Upper half of the case for a drone's slide-in lithium battery. Datum, in mm: the ground under the aircraft's middle; x left, y aft, z up. The battery goes in nose first, toward −y.

- Lower half, of flame-retardant ABS: rim at z 39.4, x ±18.9, y −30 to 52.7, front corners 2, walls 1.0. At the rim both side walls are open from y 45.7 to 50.8 for the latches' hooks, whose top is at z 39.1.
- Bay: ceiling at z 54.6, guide ribs 38 apart.
- Three pouch cells, 35 wide, with their top at z 49.4, and taped strips on them up to z 50.1. Leave 3 for swelling.
- A circuit board, 27 wide, stands across the tail with its front face at y 52.7 and its top edge at z 51.4. Two screws near its lower corners hold it to the lower half. Thumbs press a switch on it toward the nose; back it up.
- A separate cap closes the tail from y 52.7.
- The case must not feed a fire, and never needs opening.
- 30,000 a year.

Height is what I have least of: 54.6 mm to the bay's ceiling, and cells that may swell. The lid's top is at z 54.4 and its wall 1.15 mm, which leaves 3.1 mm over the strips.

The material is flame-retardant ABS, because it lies against lithium cells, and because ABS welds well to the lower half. A welded seam needs no room for screws or clips. But ultrasonic welding, the usual way at 30,000 a year, would not join a flat rim reliably, so a pointed ridge 0.3 mm high runs under the lid's rim, along the middle of the lower half's 1 mm wall, and melts into the seam. Spread over that wall, its melt is a film 0.06 mm thick, which the 0.2 mm under the bay's ceiling can take. The ridge stops at y 43.4, ahead of the latches. Over their openings nothing would melt it, and its tip, at z 39.1, would rub on the hooks and could keep them from catching; beside the openings its melt could stick to the latches' plates, which lie against the inside of the seam from y 43.9 on. That leaves the last 9.3 mm of each side unwelded; the cap, which is welded to both halves, holds them together there. Near the nose two tongues reach 1.5 mm down inside the lower half's walls, 1.2 mm until the ridge has melted, and place the lid's nose sideways before welding, with 0.2 mm of play on each side. The welding fixture must set the lid fore and aft, and keep its tail in line.

The top edge of the nose is cut back at 30° over a height of 1.4 mm, so the pack finds its way into the bay.

At the tail two ribs hang from the roof just ahead of the board's upper corners. Together with the screws at the board's foot they take the thumb's push on the switch, which would otherwise bend the board. The open end leans 3° so that the mould's halves can shut off there.

The part in build123d (millimetres):

```python
"""Battery lid."""

from math import cos, radians, tan
from build123d import *

DRAFT, SHUT_OFF = 1.0, 3.0  # edges along which the parting climbs lean more
PACK_HALF, PACK_Z, PACK_Y, PACK_WALL, PACK_SPLIT = 18.9, (18.4, 54.4), (-30.0, 52.7), 1.0, 39.4  # 3 is left free over cells, tape and strips, for them to swell by a tenth
PACK_CORNER = PACK_WALL / 2  # inside radius
LEAD_IN, NOSE_CHAMFER = 30, 1.4  # of the pack's nose and the bay's mouth
LID_WALL = 1.15
WELD_RIDGE, RIDGE_END = 0.3, 43.4  # height, and the y at which it stops, ahead of the latches


def outline(points, plane=Plane.XY):
    """A sketch through corners (x, y) or (x, y, radius)."""
    area = sum(a[0] * b[1] - b[0] * a[1] for a, b in zip(points, points[1:] + points[:1]))
    with BuildSketch(plane) as sketch:
        Polygon(*[p[:2] for p in points[::1 if area > 0 else -1]], align=None)
        for x, y, radius in [p for p in points if len(p) > 2 and p[2] > 0]:
            fillet(sketch.vertices().sort_by_distance((x, y, 0))[0], radius)
    return sketch.sketch


def flipped(points, side=-1):
    return [(side * p[0], *p[1:]) for p in points]


def oblong(x0, x1, y0, y1, radius=0):
    return [(x0, y0, radius), (x1, y0, radius), (x1, y1, radius), (x0, y1, radius)]


def inset(points, by):
    """The outline moved inward."""
    turn = 1 if sum(a[0] * b[1] - b[0] * a[1] for a, b in zip(points, points[1:] + points[:1])) > 0 else -1
    moved = []
    for a, p, b in zip(points[-1:] + points, points, points[1:] + points[:1]):
        u, v = (Vector(p[:2]) - Vector(a[:2])).normalized(), (Vector(b[:2]) - Vector(p[:2])).normalized()
        shift = Vector(-u.Y - v.Y, u.X + v.X) * (turn * by / (1 + u.dot(v)))
        radius = max(p[2] - by * turn * (1 if u.cross(v).Z > 0 else -1), 0.4) if len(p) > 2 and p[2] else 0
        moved.append((p[0] + shift.X, p[1] + shift.Y, radius))
    return moved


def prism(points, z0, z1, taper=DRAFT, on=Plane.XY, edge=0.0):
    """The outline at z0, extruded to z1 and narrowing on its way by the draft; edge rounds its far end."""
    down = z1 < z0
    with BuildPart() as feature:
        extrude(outline(flipped(points) if down else points), amount=abs(z1 - z0), dir=(0, 0, 1))
        if taper:
            draft([face for face in feature.faces() if abs(face.normal_at().Z) < 0.5], Plane.XY, taper)
        if edge:
            fillet(feature.edges().group_by(Axis.Z)[-1], edge)
    return feature.part.solid().moved(on.location * Location((0, 0, z0), (0, 180 * down, 0)))


def join(*features):
    add(list(features))


def cut(*features):
    add(list(features), mode=Mode.SUBTRACT)


def keep(feature):
    add(feature, mode=Mode.INTERSECT)


SIDE = Plane.YZ  # sketches in y, z; extruded along x
PACK_PLAN = [(-PACK_HALF, PACK_Y[0], 2), (PACK_HALF, PACK_Y[0], 2), (PACK_HALF, PACK_Y[1]), (-PACK_HALF, PACK_Y[1])]


def nose_chamfer(end, wall=0.0):
    """The lead-in along the top or the bottom of the pack's nose."""
    way = 1 if end > PACK_SPLIT else -1
    run, z = NOSE_CHAMFER / tan(radians(LEAD_IN)), end - way * wall / cos(radians(LEAD_IN))
    return prism([(PACK_Y[0] - run, z - 2 * way * NOSE_CHAMFER), (PACK_Y[0] + 3 * run, z + 2 * way * NOSE_CHAMFER), (PACK_Y[0] - run, z + 2 * way * NOSE_CHAMFER)], -25, 25, 0, SIDE)


def pack_half(end, wall, tail=PACK_Y[1]):
    with BuildPart() as half:
        way = 1 if end > PACK_SPLIT else -1
        add(prism(PACK_PLAN[:2] + [(PACK_HALF, tail), (-PACK_HALF, tail)], PACK_SPLIT, end))
        fillet(half.edges().group_by(Axis.Z)[-1 if way > 0 else 0].sort_by(Axis.Y)[:-1], PACK_CORNER + PACK_WALL)
        room = prism(inset(PACK_PLAN[:2] + [(PACK_HALF, 60, 2), (-PACK_HALF, 60, 2)], wall), PACK_SPLIT - way * 0.01, end - way * wall, edge=PACK_CORNER)
        cut(nose_chamfer(end), room - nose_chamfer(end, wall))
    return half.part


PACK_MIDDLE = (PACK_Z[0] + PACK_Z[1]) / 2


def lid_end():
    """Bounds the lid's open end, which leans: the roof stops 0.2 short of the cap's rim, and the side walls reach into the cap."""
    return prism(oblong(-50, 50, -60, PACK_Y[1] + 0.55), PACK_SPLIT, PACK_Z[1] + 1, SHUT_OFF)


def weld_ridge():
    """The pointed ridge under the rim, along the middle of the lower half's wall, that melts into the seam."""
    root, tip = PACK_SPLIT + 0.1, PACK_SPLIT - WELD_RIDGE
    outside = prism(inset(PACK_PLAN, PACK_WALL / 2 - 0.25), root, tip, 30)
    inside = prism(inset(PACK_PLAN, PACK_WALL / 2 + 0.02), tip, root, 30)
    return outside - inside - prism(oblong(-20, 20, RIDGE_END, 60), tip - 1, root + 1, 0)


with BuildPart() as lid:
    add(pack_half(PACK_Z[1], LID_WALL, PACK_Y[1] + 1))
    keep(lid_end())
    join(weld_ridge())
    for side in (1, -1):  # locating tongues
        join(*[prism(flipped(oblong(PACK_HALF - 2.6, PACK_HALF - back, -27.4, -24.6), side), PACK_Z[1] - 0.5, end, 0.6) for back, end in ((1.05, PACK_SPLIT - 1.5), (0.7, PACK_SPLIT))])
        join(prism(flipped(oblong(12.3, 13.4, PACK_Y[1] - 3, PACK_Y[1]), side), PACK_Z[1] - 0.5, PACK_MIDDLE + 11.5, 0.55))  # backs the board against the button

result = lid.part
```
